A timber head turns endlessly round this still spindle, which carries 15 kN of thrust and up to 1,200 Nm; 40 are needed a year. Heights run down from its top face. There a flange is held by eight M10 screws and two 10 mm dowels on a 118 mm circle, and delivers oil at 280 bar and return oil through 18 mm ways 20 mm either side of centre, leak oil 18 mm off centre, and an 11 mm cable way. A 140 mm shaft seal runs round the top. Two 80 mm bore taper bearings, with a spacer between their cones, fill 25 to 112 mm. A 78 mm bore gear with a 22 mm key fills 112 to 142 mm, held by an M75 x 2 nut with a tab washer. A turning sleeve of 70.1 mm bore, with four seals, takes leak, pressure and return oil at 182, 210 and 238 mm; a DIN 471 circlip at 261 mm keeps it up. A slip ring screws in at 269 mm by M12 x 1.

Bearings, gear, nut and sleeve all go on from below, so the diameters step down from a 140 mm head to a 70 mm journal. I turn it from 42CrMo4, which is strong enough for the thread and can be hardened where the seals rub; the journal is then ground.

The upper bearing seat is tight at 80.04 mm. The lower is 79.96 mm, so the nut can slide that cone against the spacer.

Three ways and the cable bore share the journal. The thinnest wall, between an 18 mm oil way and the cable bore, is 20 - 9 - 5.5 = 5.5 mm. At 280 bar that is roughly 28 x 18 / (2 x 5.5) = 46 MPa.

The key seat is 9 mm deep. The round of the shaft leaves only 7.4 mm of that at the key's flanks, and 3 mm of the key's 28 lie over the thread's relief. At 1,200 Nm the key presses on the seat with 31 kN over 25 x 7.4 mm, or 168 MPa, which 42CrMo4 bears easily. Shallow recesses in the top face hold an O-ring round each oil way.

The model, in FreeCAD:

```python
"""Axle. Its top face lies on z = 0 and the rest below; heights such as AXLE_TOP count up from a level 690 below that face."""

import math
import FreeCAD as App
import Part
from FreeCAD import Vector

PLAY = 0.04  # comes off a seat that a bearing or the gear slides onto
PRESS = 0.04  # bushes, bearings and their seats overlap by this
LEAD = 1
PITCH = {3: 0.5, 4: 0.7, 5: 0.8, 6: 1, 8: 1.25, 10: 1.5, 12: 1.75, 16: 2}
CIRCLIPS = {16: (15.2, 1, 1.1, 3.7, 2.2), 20: (19, 1.2, 1.3, 4, 2.6), 25: (23.9, 1.2, 1.3, 4.4, 3), 40: (37.5, 1.75, 1.85, 6, 4.4), 70: (67, 2.5, 2.65, 8.1, 6.6)}  # DIN 471: groove, ring, slot, lug, back
TAB_WASHERS = {25: (32, 42, 1.25, 5, 2, 13), 35: (44, 57, 1.25, 6, 2.5, 15), 40: (50, 62, 1.25, 6, 2.5, 15), 75: (88, 104, 1.5, 8, 3.5, 17)}  # DIN 5406: ring, over the tabs, sheet, inner tab's width and depth, tabs
OIL_D = 18
OIL_Y = 20
LEAK_BORE = 14
LEAK_X = -18
CABLE_D = 11
COLLAR_PCD = 118
COLLAR_ANGLES, DOWEL_ANGLES, DOWEL = (-30, -10, 10, 30), (75, 270), (10, 24)  # the screws stand clear of a weld in the flange; the dowels fit one way only
AXLE_TOP = 690
AXLE_END = 421
AXLE_HEAD_D, AXLE_HEAD_T, GEAR_SEAT, AXLE_THREAD, JOURNAL = 140, 22, 78, 75, 70
BEARING_BORE = 80
BEARING_TOP = 665
BEARING_FOOT = 578
GEAR_W = 30
GEAR_KEY = (22, 14, 28, 9)
GEAR_Z = BEARING_FOOT - GEAR_W
SLEEVE_L = 102
SLEEVE_Z = 480
OIL_PITCH = 28
CROSS_D = 14
DOWN = Vector(0, 0, -1)


def polar(length, angle, centre=(0, 0)):
    return centre[0] + length * math.cos(math.radians(angle)), centre[1] + length * math.sin(math.radians(angle))


def drilled(at, way, diameter, depth, point=True):
    """A drilled hole, with the drill's cone."""
    hole = Part.makeCylinder(diameter / 2, depth, at, way)
    if point:
        tip = Part.makeCone(diameter / 2, 0, diameter / 2 / math.tan(math.radians(59)), at + way * depth, way)
        hole = hole.fuse(tip)
    return hole


def tapped(at, way, size, depth):
    """A blind thread; its core is drilled three pitches deeper."""
    pitch = PITCH[size]
    core = drilled(at, way, round(size - pitch, 1), depth + 3 * pitch)
    return core.fuse(drilled(at, way, size, depth, point=False))


def turned(profile):
    """The solid that a closed profile of (radius, z) sweeps about Z."""
    points = [Vector(r, 0, z) for r, z in profile]
    face = Part.Face(Part.makePolygon(points + points[:1]))
    return face.revolve(Vector(0, 0, 0), Vector(0, 0, 1), 360)


def tab_floor(size):
    return size / 2 - TAB_WASHERS[size][4] - 0.3


def slot(x, start, end, width, depth):
    """A slot along Z between two end centres, from the plane at x to a depth along X."""
    r = width / 2
    a, b = Vector(x, -r, start), Vector(x, -r, end)
    c, d = Vector(x, r, end), Vector(x, r, start)
    outline = Part.Wire([
        Part.LineSegment(a, b).toShape(),
        Part.Arc(b, Vector(x, 0, end + r), c).toShape(),
        Part.LineSegment(c, d).toShape(),
        Part.Arc(d, Vector(x, 0, start - r), a).toShape(),
    ])
    return Part.Face(outline).extrude(Vector(depth, 0, 0))


COLLAR_HOLES = [polar(COLLAR_PCD / 2, side + angle) for side in (0, 180) for angle in COLLAR_ANGLES]
DOWEL_HOLES = [polar(COLLAR_PCD / 2, angle) for angle in DOWEL_ANGLES]
OIL_LEVELS = [SLEEVE_Z + k * OIL_PITCH for k in (0, -1, 1)]  # pressure, return, leak oil
AXLE_CLIP = SLEEVE_Z - SLEEVE_L / 2 - 0.3
THREAD_TOP, THREAD_END = GEAR_Z + 1, SLEEVE_Z + SLEEVE_L / 2 + 0.5
TIGHT_SEAT, LOOSE_SEAT, SEAT_END = BEARING_BORE + PRESS, BEARING_BORE - PLAY, BEARING_TOP - 27  # the lower cone slides; the nut draws it tight against the spacer
AXLE = [(r, z - AXLE_TOP) for r, z in [
    (0, AXLE_TOP), (AXLE_HEAD_D / 2 - LEAD, AXLE_TOP), (AXLE_HEAD_D / 2, AXLE_TOP - LEAD), (AXLE_HEAD_D / 2, AXLE_TOP - AXLE_HEAD_T + 2), (AXLE_HEAD_D / 2 - LEAD, AXLE_TOP - AXLE_HEAD_T),
    (48, AXLE_TOP - AXLE_HEAD_T), (48, BEARING_TOP), (TIGHT_SEAT / 2, BEARING_TOP), (TIGHT_SEAT / 2, SEAT_END), (LOOSE_SEAT / 2, SEAT_END - 1), (LOOSE_SEAT / 2, BEARING_FOOT + 3), ((GEAR_SEAT - PLAY) / 2, BEARING_FOOT + 1),
    ((GEAR_SEAT - PLAY) / 2, THREAD_TOP + 3), (AXLE_THREAD / 2 - 1.5, THREAD_TOP + 3), (AXLE_THREAD / 2 - 1.5, THREAD_TOP), (AXLE_THREAD / 2, THREAD_TOP), (AXLE_THREAD / 2, THREAD_END + 1.5),
    (AXLE_THREAD / 2 - 1.5, THREAD_END), (JOURNAL / 2, THREAD_END), (JOURNAL / 2, AXLE_CLIP), (CIRCLIPS[JOURNAL][0] / 2, AXLE_CLIP), (CIRCLIPS[JOURNAL][0] / 2, AXLE_CLIP - CIRCLIPS[JOURNAL][2]),
    (JOURNAL / 2, AXLE_CLIP - CIRCLIPS[JOURNAL][2]), (JOURNAL / 2, AXLE_END + 2), (JOURNAL / 2 - LEAD, AXLE_END), (0, AXLE_END)]]
PASSAGES = [((0, -OIL_Y), OIL_D, CROSS_D, 25), ((0, OIL_Y), OIL_D, CROSS_D, 25), ((LEAK_X, 0), LEAK_BORE, 6, 21)]
RECESS, KEY_Z, KEY_SEAT = 1.9, GEAR_Z + GEAR_W / 2, GEAR_KEY[2] + GEAR_KEY[0]
AXLE_TAB = THREAD_END - 2 - AXLE_TOP, GEAR_Z - AXLE_TOP

axle = turned(AXLE)
for ((x, y), bore, cross, recess), level in zip(PASSAGES, OIL_LEVELS):
    at = Vector(x, y, 0)
    out = at * (1 / at.Length)
    axle = axle.cut(drilled(at, DOWN, bore, AXLE_TOP - level + 4))
    axle = axle.cut(drilled(at, DOWN, recess, RECESS, point=False))
    # the cross hole starts 1 outside the journal
    start = out * (JOURNAL / 2 + 1) + Vector(0, 0, level - AXLE_TOP)
    axle = axle.cut(drilled(start, out * -1, cross, JOURNAL / 2 - at.Length - 2 + 1))
axle = axle.cut(drilled(Vector(0, 0, 0), DOWN, CABLE_D, AXLE_TOP - AXLE_END, point=False))
axle = axle.cut(drilled(Vector(0, 0, AXLE_END - AXLE_TOP), Vector(0, 0, 1), 12, 12, point=False))  # M12 x 1 for the slip ring
for x, y in COLLAR_HOLES:
    axle = axle.cut(tapped(Vector(x, y, 0), DOWN, 10, 13))
for x, y in DOWEL_HOLES:
    axle = axle.cut(drilled(Vector(x, y, 0), DOWN, DOWEL[0], AXLE_HEAD_T, point=False))
axle = axle.cut(slot(-tab_floor(AXLE_THREAD), *AXLE_TAB, TAB_WASHERS[AXLE_THREAD][3], -AXLE_THREAD / 4))
key_middle, key_reach = KEY_Z - AXLE_TOP, (KEY_SEAT - GEAR_KEY[0]) / 2
axle = axle.cut(slot(GEAR_SEAT / 2 - GEAR_KEY[3], key_middle - key_reach, key_middle + key_reach, GEAR_KEY[0], GEAR_KEY[1]))

result = axle.removeSplitter()
Part.show(result)
```
